Eight electrode leads of a prosthetic arm come together in a small hub, and this is the upper part of its enclosure; 500 a year. Heights run from the underside of its base, which is 1.4 mm thick and has a locating lip 0.9 mm thick, up to 2.4 mm and set in 1.3 mm from the edge; a round circuit board, 29.6 mm across, lies on that base. The leads arrive in four pairs, each pair flat and 3.9 mm wide, a fifth lead 2.6 mm wide leaves for the hand, all must pass over the lip, clear resin seals the ways in and holds the leads, and the closed hub may fill a circle of 42 mm and a height of 10 mm against the wearer's clothing.

Five groups of leads suggest five sides. The plan has five round lobes, 18.6 mm from the middle, with gently bowed sides between them, and each side has one way in. This keeps the leads apart, and clothing finds no sharp corner.

Walls and top are 1.2 mm thick, and the closed hub is 8 mm high. The sides stay far enough out for the round board inside the base's lip. The upper edge is rounded by 1.5 mm.

Each notch is 4.0 mm wide at its top, for a pair of 3.9 mm, and reaches 4.4 mm high, so that the leads clear the lip at 2.4 mm. It is open to the rim: the leads are laid in before the case goes on, and the mould's core forms the notch without a slide. Its sides lean by 4° for the shut-off.

ABS is easily moulded and can be welded to a base of the same plastic. In an ultrasonic weld a flat rim on the flat base would spread the energy over its whole width of 1.2 mm, and melt late and unevenly. So the rim has an energy director: a pointed ridge along its middle, 0.3 mm high and 0.6 mm wide at its root, between the notches. It melts into the joint; spread over the rim it is only 0.08 mm thick, so the closed hub stays under 8.1 mm.

The part in CadQuery (millimetres):

```python
"""Hub case."""

import math
import cadquery as cq

DRAFT = 1.0
SHUT_OFF = 4.0
CASE_WALL = 1.2
HUB_R = 18.6
HUB_LOBE = 11.0
HUB_SIDE = 45.0
HUB_HEIGHT = 8.0
HUB_FLOOR = 1.4
HUB_NOTCH = (4.0, 4.4)
WELD_RIDGE = (0.6, 0.05, 0.3)  # the energy director: wide at its root, wide at its tip, high


def turned(point, degrees, about=(0, 0)):
    c, s = math.cos(math.radians(degrees)), math.sin(math.radians(degrees))
    return (about[0] + c * point[0] - s * point[1], about[1] + s * point[0] + c * point[1])


def bearing_of(a, b):
    return math.degrees(math.atan2(b[1] - a[1], b[0] - a[0]))


def hub_plan(inset, z):
    """Five lobes, with gently bowed sides between them."""
    reach, lobe = HUB_R - HUB_LOBE, HUB_LOBE - inset
    back = reach * math.cos(math.radians(36)) - math.sqrt((HUB_SIDE - HUB_LOBE) ** 2 - (reach * math.sin(math.radians(36))) ** 2)
    corners = [turned((reach, 0), 72 * k) for k in range(5)]
    sides = [turned((back, 0), 72 * k + 36) for k in range(5)]
    plan = cq.Workplane("XY", origin=(0, 0, z)).moveTo(*turned((lobe, 0), bearing_of(sides[-1], corners[0]), corners[0]))
    for k in range(5):
        corner, side, following = corners[k], sides[k], corners[(k + 1) % 5]
        plan = (
            plan
            .threePointArc(turned((reach + lobe, 0), 72 * k), turned((lobe, 0), bearing_of(side, corner), corner))
            .threePointArc(turned((back + HUB_SIDE - inset, 0), 72 * k + 36), turned((lobe, 0), bearing_of(side, following), following))
        )
    return plan.close().val()


def hub_block(inset0, z0, inset1, z1):
    return cq.Workplane(obj=cq.Solid.makeLoft([hub_plan(inset0, z0), hub_plan(inset1, z1)], True))


def drafted(inset, z0, z1, r):
    """A block with draft that narrows from z0 up to z1; r rounds its far edge."""
    slope = math.tan(math.radians(DRAFT))
    return hub_block(inset, z0, inset + (z1 - z0) * slope, z1).faces(">Z").edges().fillet(r)


def lead_notch(y, wide, top, low):
    """Through a case's wall along x, open to its rim; its sides lean for the mould's shut-off."""
    half, more = wide / 2, (top - low) * math.tan(math.radians(SHUT_OFF))
    return (
        cq.Workplane("YZ", origin=(10, 0, 0))
        .polyline([(y - half - more, low), (y + half + more, low), (y + half, top), (y - half, top)])
        .close()
        .extrude(10)
    )


def hub_outside():
    return drafted(0, HUB_FLOOR, HUB_HEIGHT, 1.5)


def hub_room():
    return drafted(CASE_WALL - 0.02, HUB_FLOOR - 1, HUB_HEIGHT - CASE_WALL, 0.5)


def weld_ridge():
    """Along the middle of the rim, toward the base; it melts into the joint."""
    root, tip, high = WELD_RIDGE
    middle = CASE_WALL / 2
    outer = hub_block(middle - root / 2, HUB_FLOOR, middle - tip / 2, HUB_FLOOR - high)
    inner = hub_block(middle + root / 2, HUB_FLOOR, middle + tip / 2, HUB_FLOOR - high)
    return outer.cut(inner)


case = hub_outside().union(weld_ridge()).cut(hub_room())
notch = lead_notch(0, *HUB_NOTCH, HUB_FLOOR - 1)
for k in range(5):
    case = case.cut(notch.rotate((0, 0, 0), (0, 0, 1), 36 + 72 * k))

result = case
```
